Needed: the outer shell of a seven-lamp spotlight that swings out from the wrist of a costume gauntlet, 150 a year.

All positions are from its upright swing axis and its underside; the light shines ahead.
- Lamp board: 21 wide, centred 4.5 outboard, heights 2 to 35, upper corners 9 mm, 1.2 thick, front face 8.6 ahead. One lamp at height 19.5 and six round it on a 9 mm radius.
- Carrier behind the board: 21 wide, heights 0 to 35, ending 5 behind the axis. It enters from the rear, presses the board forward, and takes two 2.2 mm screws from outboard, 2 ahead, at heights 9.5 and 15.5.
- A fixed flat stands 8.4 inboard, from 7 ahead to 10 behind. The head turns 90° past it, front going outboard.
- The housing meets fixed stops at both ends, under 0.07 N m at most.
- It is in full view and gets handled.

A hollow cap, open at the rear, holds everything here: the board goes in first and the carrier traps it. I print it in ABS, face down, so the seven lamp holes stand upright and come out round, and the visible front is the bed side.

The shell is 25 wide, 37 high and 19 deep, with 1.8 mm walls. Just ahead of the board the room narrows by 0.7 mm, which makes the ledge the board is pressed against. That leaves 3 mm for the lamps behind a 2.4 mm face. Each hole is 4.8 mm, with a 6 mm step at the front. The floor stops behind the board, so the carrier can pass.

The inboard wall runs 0.4 mm from the fixed flat. A square rear corner there would swing on a radius of 9.4 mm and strike it. I cut the corner back by 4 mm, which brings the largest radius near it to 8.1 mm.

Two 2.8 mm holes pass the screws.

The part in build123d (millimetres):

```python
"""Spotlight housing."""

from math import cos, radians, sin
from build123d import *

PLAY = 0.3
SCREW_CLEAR = 2.5
SPOT_X, SPOT_W, SPOT_H, SPOT_FACE, SPOT_BACK, SPOT_CORNER, SPOT_WALL = 4.5, 25, 37, -14, 5, 11, 1.8
SPOT_HEEL = 4  # the inner rear edge is cut back to swing past the fixed flat
SPOT_LAMP_Z, SPOT_RING_R, SPOT_HOLE_D = 19.5, 9, 5.6
SPOT_BOARD_Y, SPOT_SCREWS = -8.6, [(-2, 9.5), (-2, 15.5)]
SPOT_RIB = (2, 0.8)  # on the outer shoulder: width, height
BOARD_T = 1.2
CUT = Mode.SUBTRACT


def block(x0, x1, y0, y1, z0, z1, mode=Mode.ADD):
    with Locations(((x0 + x1) / 2, (y0 + y1) / 2, (z0 + z1) / 2)):
        Box(abs(x1 - x0), abs(y1 - y0), abs(z1 - z0), mode=mode)


def rod(d, start, end, mode=Mode.ADD):
    way = Vector(end) - Vector(start)
    with Locations(Plane((Vector(start) + Vector(end)) / 2, z_dir=way)):
        Cylinder(d / 2, way.length, mode=mode)


def across(y):
    """The upright plane across the housing at y; sketches on it are drawn in x and z."""
    return Plane.XZ.offset(-y)


def outline(plane, points, radius=0):
    with BuildSketch(plane) as sketch:
        Polygon(*points, align=None)
        if radius:
            fillet(sketch.vertices(), radius)
    return sketch.sketch


def both_sides(points):
    """A whole outline from its half at +x."""
    return [*points, *((-x, y) for x, y in reversed(points))]


def arch(y, half, top, corner, bottom):
    with BuildSketch(across(y)) as sketch:
        Polygon(*both_sides([(half, bottom), (half, top)]), align=None)
        fillet(sketch.vertices().group_by(Axis.Y)[-1], corner)
    return sketch.sketch


def spot_section(y, inset, bottom):
    return arch(y, SPOT_W / 2 - inset, SPOT_H - inset, SPOT_CORNER - inset, bottom).moved(Pos(X=SPOT_X))


def spot_lamps():
    """From the middle lamp: one, and six round it."""
    return [(0, 0), *((SPOT_RING_R * sin(radians(a)), SPOT_RING_R * cos(radians(a))) for a in range(0, 360, 60))]


def spot_heel():
    inner = SPOT_X - SPOT_W / 2
    extrude(outline(Plane.XY, [(inner, SPOT_BACK - SPOT_HEEL), (inner + SPOT_HEEL, SPOT_BACK), (inner, SPOT_BACK)]), amount=SPOT_H, dir=(0, 0, 1), mode=CUT)


with BuildPart() as housing:
    extrude(spot_section(SPOT_FACE, 0, 0), amount=SPOT_BACK - SPOT_FACE, dir=(0, 1, 0))
    chamfer(housing.faces().sort_by(Axis.Y)[0].edges(), 0.8)
    width, height = SPOT_RIB
    with Locations(Pos(SPOT_X + SPOT_W / 2 - SPOT_CORNER, 0, SPOT_H - SPOT_CORNER) * Rot(Y=40)):
        block(-width / 2, width / 2, SPOT_BOARD_Y, SPOT_BACK, SPOT_CORNER - 1, SPOT_CORNER + height)
    extrude(spot_section(SPOT_FACE + 2.4, SPOT_WALL + 0.7, SPOT_WALL + 1.5), amount=10, dir=(0, 1, 0), mode=CUT)
    extrude(spot_section(SPOT_BOARD_Y, SPOT_WALL, SPOT_WALL), amount=10, dir=(0, 1, 0), mode=CUT)
    extrude(spot_section(SPOT_BOARD_Y + BOARD_T, SPOT_WALL, -1), amount=20, dir=(0, 1, 0), mode=CUT)
    for x, z in spot_lamps():
        rod(SPOT_HOLE_D - 0.8, (SPOT_X + x, SPOT_FACE, SPOT_LAMP_Z + z), (SPOT_X + x, SPOT_FACE + 3, SPOT_LAMP_Z + z), CUT)
        rod(SPOT_HOLE_D + 0.4, (SPOT_X + x, SPOT_FACE, SPOT_LAMP_Z + z), (SPOT_X + x, SPOT_FACE + 0.8, SPOT_LAMP_Z + z), CUT)
    for y, z in SPOT_SCREWS:
        rod(SCREW_CLEAR + PLAY, (SPOT_X, y, z), (SPOT_X + SPOT_W, y, z), CUT)
    spot_heel()

result = housing.part
```
